This panel closes the underside of a 160 N portable loudspeaker. Seen from below, x=0 is mid-width and y=0 joins the front corners. Outer wall faces run through (-159.5,0), (-120.8,294), (36.6,294), (133.6,197) and (159.5,0); the front bows out 17 mm. The walls, 15 mm thick, and an 18 mm baffle with its front at y=40 all end 8 mm above the underside.

A pole cup sits at (0,171): body 44 mm, flange 104 × 4 mm sunk 1.5 mm, four M5 T-nuts on an 86 mm circle at 45°, foam ring 58.6 mm across, pressed to 2 mm. M8 countersunk screws pass at (±111,76), (0,95) and (-43,266). Their backing steels take 3.5 mm screws at (±96,66), (±94,82), (±23,95), (-66,266) and (-20,266). Feet screw on at (±116,26), (-74,256) and (24,256).

Loads: 300 N up from the pole, 800 N down at one M8 point. Damp stages. 2,000 yearly.

The panel has to locate five glued pieces and carry the pole, so I rout it from 15 mm birch plywood and paint it. A rebate 7 mm deep takes the walls and leaves an 8 mm lip outside. The baffle gets a groove of the same depth, 18.2 mm wide, which gives the glue 0.2 mm of play.

The pole cup's flange drops into a 106 mm recess, 5.5 mm deep, so it ends up 1.5 mm below the surface. A further 2 mm step, 59 mm across, holds the foam ring. The flange bears on the wood outside that step, about 5,600 mm², so 300 N makes only 0.05 MPa and the screws are spared. At least 7.5 mm of wood remains under the seal.

M8 holes are 9 mm and countersunk, so the screws lie flush. Pilots for the small screws stop at 12 mm and don't break through. Outer rims are rounded 6 mm and corners 8 mm, for paint that survives loading.

The model, in OpenSCAD:

```openscad
// Bottom.

$fn = 96;

HALF = 159.5;
DEPTH = 294;
BOW = 17;
TAPER = 7.5;
WEDGE = 45;
WEDGE_Y = 197;
PLY = 15;
CORNER_R = 8;
RIM_R = 6;
REBATE = 7;
PLAY = 0.2;
BAFFLE_Y = 40;
BAFFLE_T = 18;
FEET_XY = [[-116, 26], [116, 26], [-74, 256], [24, 256]];
SOCKET_Y = 171;
SOCKET_D = 104;
SOCKET_PCD = 86;
SOCKET_SINK = 1.5;
SOCKET_HOLE = 50;
SEATED = 2;
SEAL_W = 4.5;
FLANGE = 4;
RIG_S = 82;  // from the front
RIG_IN = 23;  // from the inside corner
RIG_XY = [[0, 95], [-43, 266]];
RIG_D = 8;
RIG_CLEAR = 9;
BRACKET_SCREW = [8, 39];
NUT_PLATE_SCREW = 23;
T_NUT_D = 6.5;
PILOT = 2.5;
FOOT_PILOT = 3;
PILOT_DEEP = 12;
HEAD = 2.24;  // ISO 10642 head over thread
SLOPE = tan(TAPER);
LIP = PLY - REBATE;
eps = 0.01;

PLAN = [
    [-HALF, 0],
    [-HALF + DEPTH * SLOPE, DEPTH],
    [HALF - WEDGE_Y * SLOPE - (DEPTH - WEDGE_Y) * tan(WEDGE), DEPTH],
    [HALF - WEDGE_Y * SLOPE, WEDGE_Y],
    [HALF, 0],
];

// bowed front, from the right corner to the left
BOW_R = (HALF * HALF + BOW * BOW) / (2 * BOW);
BOW_A = asin(HALF / BOW_R);
BOW_STEPS = 48;
FRONT = [
    for (i = [1 : BOW_STEPS - 1])
        let (a = BOW_A * (1 - 2 * i / BOW_STEPS))
        [BOW_R * sin(a), BOW_R * (1 - cos(a)) - BOW]
];

// The points at both side walls, measured from the front corner and the wall's inside.
function at_sides(along, inward) =
    let (
        u = -PLY - inward,
        x = HALF + u * cos(TAPER) - along * sin(TAPER),
        y = u * sin(TAPER) + along * cos(TAPER)
    )
    [[x, y], [-x, y]];

RIG_SCREWS = concat(at_sides(RIG_S, RIG_IN), RIG_XY);
FIXINGS = [
    for (k = [-1, 1]) each at_sides(RIG_S + k * BRACKET_SCREW[0], BRACKET_SCREW[1]),
    for (p = RIG_XY, k = [-1, 1]) p + [k * NUT_PLATE_SCREW, 0],
];

module outline(inset = 0) {
    offset(r = CORNER_R - inset)
        offset(delta = -CORNER_R)
            polygon(concat(PLAN, FRONT));
}

// plate with a rounded top rim
module plate() {
    step = 360 / $fn;
    hull() {
        translate([0, 0, -PLY])
            linear_extrude(PLY - RIM_R)
                outline();
        for (a = [step : step : 90])
            translate([0, 0, RIM_R * (sin(a) - 1) - eps])
                linear_extrude(eps)
                    outline(RIM_R * (1 - cos(a)));
    }
}

// hole from the top face down
module hole(d, depth = PLY + eps) {
    translate([0, 0, -depth])
        cylinder(h = depth + eps, d = d);
}

module csk_hole(d, head_d) {
    hole(d);
    translate([0, 0, -head_d / 2])
        cylinder(h = head_d / 2 + eps, r1 = 0, r2 = head_d / 2 + eps);
}

module socket() {
    for (a = [45 : 90 : 315])
        rotate(a)
            translate([SOCKET_PCD / 2, 0])
                hole(T_NUT_D);
    hole(SOCKET_HOLE);
    hole(SOCKET_D + 2, SOCKET_SINK + FLANGE, $fn = 192);
    hole(SOCKET_HOLE + 2 * SEAL_W, SOCKET_SINK + FLANGE + SEATED);
}

module bottom() {
    difference() {
        plate();

        translate([0, 0, -LIP - PLY])
            linear_extrude(PLY) {
                // rebate for the walls
                for (i = [0 : len(PLAN) - 2]) {
                    run = PLAN[i + 1] - PLAN[i];
                    translate(PLAN[i])
                        rotate(atan2(run[1], run[0]))
                            square([4 * DEPTH, 2 * PLY], center = true);
                }

                // groove for the baffle
                translate([0, BAFFLE_Y + BAFFLE_T / 2])
                    square([2 * HALF, BAFFLE_T + PLAY], center = true);
            }

        // The holes for all fittings
        for (p = FIXINGS)
            translate([p[0], p[1], -PLY - eps])
                cylinder(h = PILOT_DEEP + eps, d = PILOT);
        for (p = FEET_XY)
            translate(p)
                hole(FOOT_PILOT, PILOT_DEEP);
        for (p = RIG_SCREWS)
            translate(p)
                csk_hole(RIG_CLEAR, HEAD * RIG_D);

        translate([0, SOCKET_Y])
            socket();
    }
}

bottom();
```
